Two of these carry the 10 kg lid of a vehicle box on its rear wall; 120 are needed a year.

Take the hinge pin's axis as datum.

- Pin: 10 mm across and 50 long, fixed in the block, with 18 mm standing out at one side for the lid's knuckle.
- Rear wall: its outer face is vertical, 15 mm in front of the axis. It offers four M5 threads, 18 mm apart along the pin and 26 and 44 mm below the axis. The wall is 8 mm thick, the threads go right through it, and it must stay watertight.
- Lid: when shut, its underside lies 12 mm above the axis and its edge 8 mm in front. It opens by 106 degrees about the pin.
- Load: 500 N across the pin in any direction, from 10 g road shocks.
- Outdoors, -40 to +49 °C, rain and salt.

The lid's inner corner swings round the pin at a radius of √(8² + 12²) = 14.4 mm. The eye therefore gets a radius of 14 mm and clears it by 0.4 mm.

The block is 32 mm wide along the pin, which gives the pin a long press fit in a 9.98 mm bore. The load sits about 10 mm outside the block, so the pin bends under 500 x 10 / 98 = 51 MPa.

A foot 9 mm thick runs down the wall to 52 mm below the axis. A 500 N pull to the rear levers on its lower end and puts about 460 N on each upper M5 screw. The threads go right through the wall, so the foot and its four screws are bedded on polysulphide sealant to keep water out.

The profile is constant along the pin, so it is milled from 6061-T6 in two set-ups, with 5.5 mm inside corners for the cutter. The screw holes are drilled from the side in a jig. Anodising covers the weather.

The model, in FreeCAD:

```python
"""Hinge block. Its origin is on the pin's axis, at the middle of the block: x points to the rear, y up and z along the pin."""

import math
import FreeCAD as App
import Part
from FreeCAD import Vector

X, Y, Z = Vector(1, 0, 0), Vector(0, 1, 0), Vector(0, 0, 1)
CLEARANCE = {1.6: 1.8, 2: 2.4, 2.2: 2.6, 2.5: 2.9, 3: 3.4, 4: 4.5, 5: 5.5, 6: 6.6, 8: 9}
PRESS = 0.02
DEPTH = 650
HINGE_Y, HINGE_Z, HINGE_R, HINGE_PIN = 340, 398, 14, 10
HINGE_BLOCK_WIDE = 32
SCREW_D, SCREW_LONG = 5, 16
HINGE_SCREWS = [Vector(DEPTH / 2 + 9 - HINGE_Y, z - HINGE_Z, x) for x in (-9, 9) for z in (354, 372)]


def line(a, b):
    return Part.LineSegment(a, b).toShape()


def short_arc(centre, r, a, b):
    """The shorter arc from a to b."""
    way = (a - centre) + (b - centre)
    way.normalize()
    return Part.Arc(a, centre + way * r, b).toShape()


wall, half = DEPTH / 2 - HINGE_Y, HINGE_BLOCK_WIDE / 2

# The foot, with its rounded corner below the knuckle
low_wall, low_front = Vector(wall, -52, 0), Vector(wall + 9, -52, 0)
corner, top = Vector(wall + 9, -18, 0), Vector(wall, -6, 0)
corner_r = 6
slope = Vector(6, -10, 0) - corner
slope.normalize()
out = slope.cross(Z)
trim = corner_r * math.tan(slope.getAngle(Y) / 2)
corner_start, corner_end = corner - Y * trim, corner + slope * trim
corner_centre = corner_start + X * corner_r

# Rounds the inside corners where outlines join, as a cutter leaves them.
blend_r = 5.5
reach = HINGE_R + blend_r

# Below, the cutter touches the slope and the knuckle
off = corner.dot(out) + blend_r
low_centre = out * off - slope * math.sqrt(reach**2 - off**2)
low_start = low_centre - out * blend_r
low_end = low_centre * (HINGE_R / reach)

# At the wall, it touches the knuckle and the foot's top corner
ray = Vector(top)
ray.normalize()
along = (reach**2 - blend_r**2 + top.Length**2) / (2 * top.Length)
top_centre = ray * along + ray.cross(Z) * math.sqrt(reach**2 - along**2)
top_start = top_centre * (HINGE_R / reach)

outline = Part.Wire([
    line(low_wall, low_front),
    line(low_front, corner_start),
    short_arc(corner_centre, corner_r, corner_start, corner_end),
    line(corner_end, low_start),
    short_arc(low_centre, blend_r, low_start, low_end),
    Part.Arc(low_end, Vector(HINGE_R, 0, 0), top_start).toShape(),
    short_arc(top_centre, blend_r, top_start, top),
    line(top, low_wall),
])
outline.translate(Vector(0, 0, -half))
hinge = Part.Face(outline).extrude(Vector(0, 0, HINGE_BLOCK_WIDE))

hinge = hinge.cut(Part.makeCylinder((HINGE_PIN - PRESS) / 2, HINGE_BLOCK_WIDE, Vector(0, 0, -half)))
for seat in HINGE_SCREWS:
    hinge = hinge.cut(Part.makeCylinder(CLEARANCE[SCREW_D] / 2, SCREW_LONG, seat, Vector(-1, 0, 0)))

result = hinge
Part.show(result)
```
